- A split eye grips a spherical bearing. This part sets how far the split may close, finely enough to remove play without crushing the bearing, and must stay put once the clamp bolt is tight.
- Heights run from the lower lug's face in the split, along the bolt.
- Spherical washer pair on that face: 9.6 mm high, 17 mm bore, 30 mm outside.
- Upper lug: from 10 to 68 mm, 40 mm wide. Its hole is threaded M24 x 1.5 for 33 mm from the top, then plain, 22.5 mm in diameter.
- An M16 bolt with a 24 mm hexagon head passes through everything into the lower lug. Its full tension goes through this part.
- Adjusted by hand with a spanner, from above.
- Yearly need: 60.

The sleeve screws into the upper lug and its tip stands on the washers, so turning it moves the two lugs apart or lets them close. With a 1.5 mm pitch, 10° of turn changes the gap by 0.04 mm, which is fine enough. Tightening the bolt then squeezes sleeve, washers and lower lug solid and locks the thread.

It reaches 60.4 mm below its head. At the nominal gap this leaves the head 2 mm above the lug, as room to turn it in. The head is 37 mm across, inside the lug's width, with 34 mm spanner flats and a full seat for the bolt head.

The tip is 22 mm outside, to clear the plain hole, and 17 mm inside for the bolt. That leaves 153 mm², about the bolt's own 157 mm², so the sleeve needs steel of similar strength. I turn it from 42CrMo4. A 4 mm relief under the head ends the thread cleanly.

The part in build123d (millimetres):

```python
"""Gap sleeve. z = 0 is the underside of its head, 70 mm above the lower lug's face at the nominal gap."""

from build123d import *

BOSS_TOP = 63  # the upper lug's top, from the middle of the split
SPLIT = 10
SLEEVE_THREAD = 24
SLEEVE_THREAD_L = 30
SLEEVE_TIP_D = 22
SLEEVE_BORE = 17
SLEEVE_HEAD_D, SLEEVE_HEAD_H, SLEEVE_LIFT, SLEEVE_FLATS = 37, 8, 2, 34
GAP_WASHER_H = 9.6
RELIEF = 4  # behind an outside thread
SLEEVE_L = BOSS_TOP + SLEEVE_LIFT + SPLIT / 2 - GAP_WASHER_H
UP = (Align.CENTER, Align.CENTER, Align.MIN)


def section(*points):
    """A half section (radius, height), to be revolved about z."""
    with BuildSketch(Plane.XZ) as sketch:
        with BuildLine():
            Polyline(*points, close=True)
        make_face()
    return sketch.sketch


def band(inner_d, outer_d, z, width):
    """The section of a plain ring or groove."""
    return section((inner_d / 2, z), (outer_d / 2, z), (outer_d / 2, z + width), (inner_d / 2, z + width))


def sleeve_profile():
    """From the tip to the top of the head."""
    tip, thread, head = SLEEVE_TIP_D / 2, SLEEVE_THREAD / 2, SLEEVE_HEAD_D / 2
    return [(tip - 0.5, -SLEEVE_L), (tip, 0.5 - SLEEVE_L), (tip, -SLEEVE_THREAD_L), (thread, 1 - SLEEVE_THREAD_L), (thread, 0), (head, 0), (head, SLEEVE_HEAD_H - 1), (head - 1, SLEEVE_HEAD_H)]


with BuildPart() as sleeve:
    revolve(section((SLEEVE_BORE / 2, -SLEEVE_L), *sleeve_profile(), (SLEEVE_BORE / 2, SLEEVE_HEAD_H)), Axis.Z)
    revolve(band(SLEEVE_TIP_D, SLEEVE_THREAD + 1, -RELIEF, RELIEF), Axis.Z, mode=Mode.SUBTRACT)
    with Locations(*[(s * (SLEEVE_FLATS / 2 + 5), 0, 0) for s in (-1, 1)]):
        Box(10, SLEEVE_HEAD_D, SLEEVE_HEAD_H, align=UP, mode=Mode.SUBTRACT)

result = sleeve.part
```
